Six hundred a year are needed of the part that holds an upright gearmotor on the circuit board of a small indoor robot. Take as datum the point on the board's top below the middle of the gearbox: the output shaft, 5.4 mm across, lies 19.9 mm up and sticks out on both sides, and the gearbox's inner face, 9.4 mm inboard, has a 4 mm peg 2 mm long at 31.15 mm and two through holes for M3 at 39.9 mm, 8.75 mm to each side. The board has two M3 holes below the gearbox's middle, 7 mm to each side; the gearbox ends 8.7 mm above the board, except for a tab 5 mm wide that reaches down to 3.7 mm, and a battery pack stands 20.5 mm inboard. The wheel carries 1.5 N, 27 mm outboard of the datum.

An angle does the job with one bend: an upright plate against the gearbox's inner face, and a foot turned outward beneath it. It is laser cut from 2 mm aluminium 5052, which needs no tooling at this volume.

The wheel load bends the plate with 1.5 N × 37.4 mm = 56 N·mm. At the shaft hole, the weakest section, that gives 56 / 14 mm³ = 4 MPa, so stiffness and handling matter more than strength.

The plate is 28 mm wide and 46 mm high, which leaves 4.5 mm above the upper holes. A 4.3 mm hole locates the peg, whose 2 mm length ends flush with the back. The 7 mm hole clears the turning shaft by 0.8 mm all round. The foot passes under the gearbox's tab with 1.7 mm to spare, and nuts 4 mm high on it still clear the gearbox by 2.7 mm. The inner bend radius is 2 mm.

CAD program (build123d, mm):

```python
"""Motor bracket. An angle whose foot lies on the main board, under the gearbox. The holes suit the TT gearmotor: 17.5 apart, peg and shaft."""

import math
from build123d import *

TYRE_D = 67
AXLE_Z = TYRE_D / 2
BOX_T = 18.8
FIX_X = 8.75
FIX_Z = 20
MODULE = 0.5
FIRST_STAGE = (9, 36)
PIN_Z = MODULE * sum(FIRST_STAGE) / 2
BOARD_T = 1.6
BOARD_Z = 12
DECK_Z = BOARD_Z + BOARD_T
M3_HOLE = 3.2
BRACKET_W, BRACKET_H, BRACKET_T, BRACKET_BEND_R, BRACKET_CORNER_R = 28, 46, 2, 2, 3
BRACKET_TOE, BRACKET_FIX_X = 6, 7  # the foot, about the gearbox's middle
SHAFT_HOLE, PEG_HOLE = 7, 4.3
AXLE_UP = AXLE_Z - DECK_Z
BRACKET_HOLES = [(0, AXLE_UP, SHAFT_HOLE), (0, AXLE_UP + PIN_Z, PEG_HOLE), (-FIX_X, AXLE_UP + FIX_Z, M3_HOLE), (FIX_X, AXLE_UP + FIX_Z, M3_HOLE)]


def across(y):
    """A sketch plane square to Y at y; its sketch lies in X and Z, and it extrudes toward -Y."""
    return Plane.XZ.offset(-y)


def corners(sketch, *places):
    return [v for v in sketch.vertices() if any(math.dist((v.X, v.Y), place) < 0.01 for place in places)]


face, back = -BOX_T / 2, -BOX_T / 2 - BRACKET_T
with BuildPart() as part:
    with BuildSketch(Plane.YZ) as section:
        Polygon((back, 0), (BRACKET_TOE, 0), (BRACKET_TOE, BRACKET_T), (face, BRACKET_T), (face, BRACKET_H), (back, BRACKET_H), align=None)
        fillet(corners(section, (face, BRACKET_T)), BRACKET_BEND_R)
        fillet(corners(section, (back, 0)), BRACKET_BEND_R + BRACKET_T)
    extrude(amount=BRACKET_W / 2, both=True)
    fillet(part.edges().filter_by(Axis.Y).group_by(Axis.Z)[-1] + part.edges().filter_by(Axis.Z).group_by(Axis.Y)[-1], BRACKET_CORNER_R)
    for x, z, d in BRACKET_HOLES:
        with Locations(across(face) * Location((x, z))):
            Hole(d / 2)
    with Locations((-BRACKET_FIX_X, 0), (BRACKET_FIX_X, 0)):
        Hole(M3_HOLE / 2)

result = part.part
```
